A long hydraulic cylinder lies inside a drill's feed beam, fixed at its rear end, and pushes a carriage 3.9 m away. If its front end could sway, barrel and rod together would act as one slender column under 46 kN. Two of these parts, one on each side, steady the barrel's front end in the beam. From the cylinder's axis: the rod is 50 mm across; the barrel's end face is 76 mm across and has M6 threads, 14 mm deep, 32 mm out to each side and 9 mm above and below; the aluminium beam has a track on each side, whose wall is 60 mm out and 56 mm high; its upper and lower faces slope apart to 60 mm at its mouth, 52 mm out. Ropes run 50 mm and more above and below the axis. The barrel doesn't move along the beam. Allow 1 kN sideways in any direction. We build 120 a year.

With the barrel's end held, only the rod's free 2.06 m can buckle, and a 50 mm steel rod pinned at both ends stands about 149 kN over that length. If the full 3.9 m bent as easily as the rod, it would be 42 kN, less than the push.

A flat plate across the end of the barrel is enough, because every sideways force lies in its plane. It is 55 mm high and reaches 59.5 mm out, so it has half a millimetre to the track's wall, and with its corners rounded to 3 mm it can move 1.3 mm up or down before it meets the sloping faces; that lets it slide in from the beam's end. On the inside it stops 1 mm short of the rod. Its height also keeps it well clear of the ropes.

I cut it by laser from 8 mm aluminium 6061; as the barrel doesn't move along the beam, aluminium on aluminium won't gall. A 1 kN push toward the wall, on the 49 x 8 mm that is straight between the corners, is 2.6 MPa. Straight up or down, the two parts share it, but a push square to a sloping face, 14° from upright, comes on one part alone, and presses its rounded corner on that face with 1 kN along a line 8 mm long. There the aluminium yields, at about 200 MPa, until the line is 0.6 mm wide; that dent is less than 0.02 mm deep and does no harm. Two 6.6 mm holes take the M6 screws.

CAD program (CadQuery, mm):

```python
"""Barrel shoe."""

import cadquery as cq


CLEAR = {3: 3.2, 6: 6.6, 8: 9, 10: 11, 12: 13.5, 16: 17.5, 20: 22, 24: 26}
BARREL_SHOE_T, BARREL_SHOE_SCREWS = 8, [(32, -9), (32, 9)]
FEED_RAM_ROD = 50


def make_barrel_shoe():
    # two of them hold the barrel's gland in the beam's tracks, so that only the rod is a free column
    start = FEED_RAM_ROD / 2 + 1
    return (
        cq.Workplane("XY", origin=(start, 0, 0))
        .box(59.5 - start, 2 * 27.5, BARREL_SHOE_T, centered=(False, True, True))
        .edges("|Z")
        .fillet(3)
        .faces(">Z")
        .workplane(origin=(0, 0, 0))
        .pushPoints(BARREL_SHOE_SCREWS)
        .hole(CLEAR[6])
    )


result = make_barrel_shoe()
```
